A track motor sits in a sealed box in a pool robot. This part holds the motor to the box wall and brings its shaft out dry. Datum: motor face, z outward along the shaft, mm.

- Motor: 36 across, pilot 22 × 2.5, four M3 on a 28 circle. Shaft 8.
- To fit on the shaft: one bearing and two lip seals, each 8 × 16 × 5.
- Box wall: inner face at z 7.1, leaning 0.6°; hole 22.5; outer face z 15, with a gland 25.3 across and 2.8 deep for a 22 × 2 O-ring. M22 × 1.5 nut outside, 7 high.
- Box roof 29.5 above the shaft; at least 21 clear at each side.
- A frame slot 19.8 wide, z 28.5 to 31.5, must locate the shaft fore and aft. It is open above, and its floor is 10.2 below the shaft.
- Gear at z 45: 122 N, of which 115 N acts up or down. Motor torque 2.25 N m at most.
- Water 2 m deep, 35 °C; 60,000 a year, two per robot.

The motor's screws must not pierce the box, so they hold the motor to a plate inside it, and only a round spigot passes the wall. The nut pulls the plate's rim against the wall and shuts in the O-ring.

Glass-filled polypropylene is stiff and stands pool water, but a moulded bore isn't true enough for seals. So nose, thread, the O-ring's lead-in and the seat are turned afterwards in one chucking, which keeps them concentric.

The seat is 15.96 mm across, a light press for bearing and seals, and all three go in from the shaft's end. The O-ring's lead-in rises at 20° over 1 mm, so the ring slides onto its land without being cut.

The nose is 19.6 mm across and ends at z 31.5 in the frame's slot, which locates it fore and aft near the gear. The slot is open above and 0.4 mm clear below, so the spigot takes the gear's 115 N up or down without it: at most 115 × 29.1/440 = 7.6 MPa at the seat's floor, where the section modulus is 440 mm³. That is little for this plastic. The plate's upper edge lies 0.1 mm under the roof and stops it from turning: 2,250/13 = 173 N where the edge meets its rounded corner. Four webs tie spigot and rim.

The model, in CadQuery:

```python
"""Drive carrier."""

import math
import cadquery as cq

DRAFT = 0.6
WALL = 3  # of the frame, at its slot
CLEAR = {2.9: 3.3, 3.5: 3.9, 4.2: 4.6, 3: 3.4, 4: 4.4}
AXLE_Z = 68.5
FRAME_X = 144
BOX_X = 123
JOINT_Z = 26
ROOF_Z = 98
MOTOR_X = 115.5
MOTOR_PCD = 28
MOTOR_PILOT = 22
SEAL_D = 16
SEAL_WIDTH = 5
SEAT_LEAD = 0.6
SEAT_PRESS = 0.04
SHOULDER_D = 14
CARRIER_PLATE = 4
CARRIER_HALF = 16
CARRIER_RIM = 2.2
SPIGOT_D = 22
SPIGOT_ROOT_D = 22.35
RELIEF_D = 19.8
NOSE_D = 19.6
GLAND_Z, THREAD_Z, NOSE_Z = 15, (17.3, 23.5), FRAME_X + WALL - MOTOR_X
RING_LEAD, RING_LEAD_ANGLE, RING_LEAD_R = 1, 20, 0.3  # the O-ring's lead-in to ISO 3601-2, and the radius of its edges on the spigot
BEARING_Z = NOSE_Z - SEAT_LEAD - 3 * SEAL_WIDTH


def lean(height, draft=DRAFT):
    return abs(height) * math.tan(math.radians(draft))


def cone(d, height, draft=DRAFT):
    """A boss or hole up from the XY plane, d across at its foot and narrowing upward."""
    return cq.Workplane(obj=cq.Solid.makeCone(d / 2, d / 2 - lean(height, draft), height))


def block(u0, u1, v0, v1, start, end, r=0):
    """A rectangle with corner radius r at start, narrowing toward end."""
    sections = []
    for level, less in ((start, 0), (end, lean(end - start))):
        section = cq.Sketch().rect(u1 - u0 - 2 * less, v1 - v0 - 2 * less)
        if r:
            section = section.vertices().fillet(r - less)
        sections.append(section.moved(cq.Location(((u0 + u1) / 2, (v0 + v1) / 2, level))))
    return cq.Workplane("XY").placeSketch(*sections).loft(ruled=True)


def spigot_lead():
    """The cone that leads the O-ring from the thread's relief onto its land, in (radius, height): foot and top."""
    foot = GLAND_Z - RING_LEAD
    r = SPIGOT_ROOT_D / 2 - lean(foot - CARRIER_PLATE)
    return [(r, foot), (r - lean(RING_LEAD, RING_LEAD_ANGLE), GLAND_Z)]


def spigot_outside(end):
    """The turned part of a spigot in (radius, height): relief, thread and nose."""
    r, (low, high), relief, nose = SPIGOT_D / 2, THREAD_Z, RELIEF_D / 2, NOSE_D / 2
    thread = [(relief, GLAND_Z), (relief, low), (r, low), (r, high - 1), (r - 1, high)]
    return thread + [(nose, high), (nose, end - 0.5), (nose - 0.5, end)]


def spigot_inside(end, floor):
    """The seat for bearing and seals in (radius, height), from its mouth down to the shoulder."""
    r = (SEAL_D - SEAT_PRESS) / 2
    return [(r + 0.3, end), (r, end - SEAT_LEAD), (r, floor), (SHOULDER_D / 2, floor)]


def spigot(end, floor):
    r, bore = SPIGOT_ROOT_D / 2, SHOULDER_D / 2
    points = [(bore + lean(floor), 0), (r, 0), (r, CARRIER_PLATE), *spigot_lead(), *spigot_outside(end), *spigot_inside(end, floor)]
    lead_corners = cq.selectors.BoxSelector(
        (RELIEF_D / 2 + 0.1, GLAND_Z - RING_LEAD - 0.1, -1), (r, GLAND_Z + 0.1, 1)
    )
    profile = cq.Sketch().polygon([*points, points[0]]).vertices(lead_corners).fillet(RING_LEAD_R)
    return cq.Workplane("XZ").placeSketch(profile).revolve(360, (0, 0, 0), (0, 1, 0))


def make_drive_carrier():
    """Its rim leans with the wall's draft, and its upper edge lies against the roof, which takes the gear motor's torque."""
    half, top, rim = CARRIER_HALF, ROOF_Z - AXLE_Z - 0.1, CARRIER_RIM
    wall = [(v, BOX_X - MOTOR_X - lean(AXLE_Z + v - JOINT_Z)) for v in (-half, top)]
    web_top = wall[1][1] - 0.2

    carrier = block(-half, half, -half, top, 0, wall[0][1], 3)
    carrier = carrier.cut(block(rim - half, half - rim, rim - half, top - rim, wall[0][1], CARRIER_PLATE, 1))
    carrier = carrier.cut(
        cq.Workplane("YZ").polyline([*wall, (top, wall[0][1])]).close().extrude(half, both=True)
    )

    # Four webs between the screws tie the spigot to the rim.
    web = block(SPIGOT_D / 2 - 1, half - 1, -1.5, 1.5, CARRIER_PLATE, web_top)
    for a in range(0, 360, 90):
        carrier = carrier.union(web.rotate((0, 0, 0), (0, 0, 1), a))
    carrier = carrier.union(block(1 - half, half - 1, half - rim, half, CARRIER_PLATE, web_top))

    carrier = carrier.cut(cone(SPIGOT_D - 1, CARRIER_PLATE)).union(spigot(NOSE_Z, BEARING_Z))

    screws = (
        cq.Workplane("XY")
        .polarArray(MOTOR_PCD / 2, 45, 360, 4)
        .circle(CLEAR[3] / 2)
        .extrude(CARRIER_PLATE)
    )
    return (
        carrier
        .cut(cone(MOTOR_PILOT + 0.15, 2.6))
        .cut(cone(MOTOR_PILOT + 1, 0.5, draft=45))
        .cut(screws)
    )


result = make_drive_carrier()
```
